In a robot's wrist an air cylinder moves a steel clevis up and down, and a slanting link pushes that clevis backward. We need the surface that it slides on.

Origin: centre of the sliding face; x across, y up, z away from the clevis. The clevis is 32 wide and 45 long. It travels 58 mm, its lower edge going from y −59 to −1, and runs 0.1 mm off the face. The push is up to 452 N, greatest at both ends of travel, and acts 11 mm above the clevis's lower edge.

The wrist body has two ledges in the plane z 0, from x 26 to 38.5 on each side, with M5 threads at x ±32.25, y ±21. The pocket behind them is 77 wide. Two guide strips that hold the clevis from the front have M4 threads at x ±20.1, y −26, 0 and 26. Greasing will be rare. 200 a year.

Steel sliding on steel with little grease would seize, so the pad is phosphor bronze. At the lower end of travel the clevis covers only 21 mm of the pad, and the push acts 13 mm below it. So the pad's lower edge takes up to 452 × 34/21 = 732 N, and wears first.

The shape is a plain plate, 76 × 70 × 6, sawn from flat bar and drilled. It bolts against the ledges from behind, so the face that touches them is also the sliding face. The 0.1 mm gap then doesn't depend on the bar's thickness. The width leaves 0.5 mm each side in the pocket.

Four 5.5 mm holes take the screws into the body. Six 4.5 mm holes take those into the guide strips, so strips and pad form one unit that can be set on the bench and replaced together when worn.

The part in build123d (millimetres):

```python
"""Slide pad."""

import itertools
from build123d import *

CLEARANCE = {3: 3.4, 4: 4.5, 5: 5.5, 6: 6.6, 8: 9, 10: 11, 16: 17.5, 20: 22}
COUNTERBORE = {4: 8, 5: 10, 6: 11, 8: 14, 10: 18}
ARM_X = -515  # the wrist's middle, in the robot's frame
PIVOT_Y = -640
PIVOT_Z = 339
CYLINDER_Y = 47
CLEVIS_W = 32
EYE_R = 11
SLIDE_PAD, SLIDE_PAD_SCREWS, SLIDE_PAD_Z = (76, 70, 6), (32.25, (-21, 21)), 81  # the clevis runs between this pad and two gibs, which take the link's side thrust both ways
GUIDE_PLAY = 0.1
GIB_T = 8
GIB_SCREWS = (-26, 0, 26)
SLIDE_PAD_Y = CYLINDER_Y + EYE_R + GUIDE_PLAY
TURNS = {"+X": (0, 90, 0), "-X": (0, -90, 0), "+Y": (-90, 0, 0), "-Y": (90, 0, 0), "+Z": (0, 0, 0), "-Z": (180, 0, 0)}
CUT = Mode.SUBTRACT


def both(size, about=0):
    return about - size, about + size


def frame(origin, x, z):
    return Plane(origin, x, z).location


def facing(way, xs, ys, zs):
    """A grid of places whose z points that way. Holes go in against it, and a screw's head stands on it."""
    rows = [v if isinstance(v, (tuple, list)) else [v] for v in (xs, ys, zs)]
    return [Location(point, TURNS[way]) for point in itertools.product(*rows)]


def carried(base, places, out=0):
    """The places as the frame base carries them, moved out along their own z."""
    return [base * place * Pos(0, 0, out) for place in places]


def seen_from(base, places, out=0):
    return carried(base.inverse(), places, out)


def block(xs, ys, zs, mode=Mode.ADD):
    with Locations(Pos(*[(a + b) / 2 for a, b in (xs, ys, zs)])):
        Box(*[abs(b - a) for a, b in (xs, ys, zs)], mode=mode)


def drill(places, d, depth):
    with Locations(*places):
        Cylinder(d / 2, depth, align=(Align.CENTER, Align.CENTER, Align.MAX), mode=CUT)


def clear(places, size, depth, sink=0):
    """Clearance holes for screws of that size, counterbored as deep as sink."""
    drill(places, CLEARANCE[size], depth)
    if sink:
        drill(places, COUNTERBORE[size], sink)


X, Y, Z = Vector(1, 0, 0), Vector(0, 1, 0), Vector(0, 0, 1)
WRIST = Pos(ARM_X, PIVOT_Y, PIVOT_Z)
SLIDE_PAD_PLACE = WRIST * frame((0, SLIDE_PAD_Y, SLIDE_PAD_Z), -X, Y)
GIBS = [SLIDE_PAD_PLACE * frame((s * (CLEVIS_W / 2 + GUIDE_PLAY), 0, 0), X * s, -Z) for s in (-1, 1)]


def each(bases, places, out=0):
    return [place for base in bases for place in carried(base, places, out)]


SLIDE_PAD_HOLES = facing("+Z", both(SLIDE_PAD_SCREWS[0]), SLIDE_PAD_SCREWS[1], 0)
GIB_HOLES = facing("-Z", GIB_T / 2, GIB_SCREWS, 0)

w, l, t = SLIDE_PAD
with BuildPart() as pad:
    block(both(w / 2), both(l / 2), (0, t))
    clear(carried(Pos(), SLIDE_PAD_HOLES, t), 5, t)
    clear(seen_from(SLIDE_PAD_PLACE, each(GIBS, GIB_HOLES), t), 4, t)

result = pad.part
```
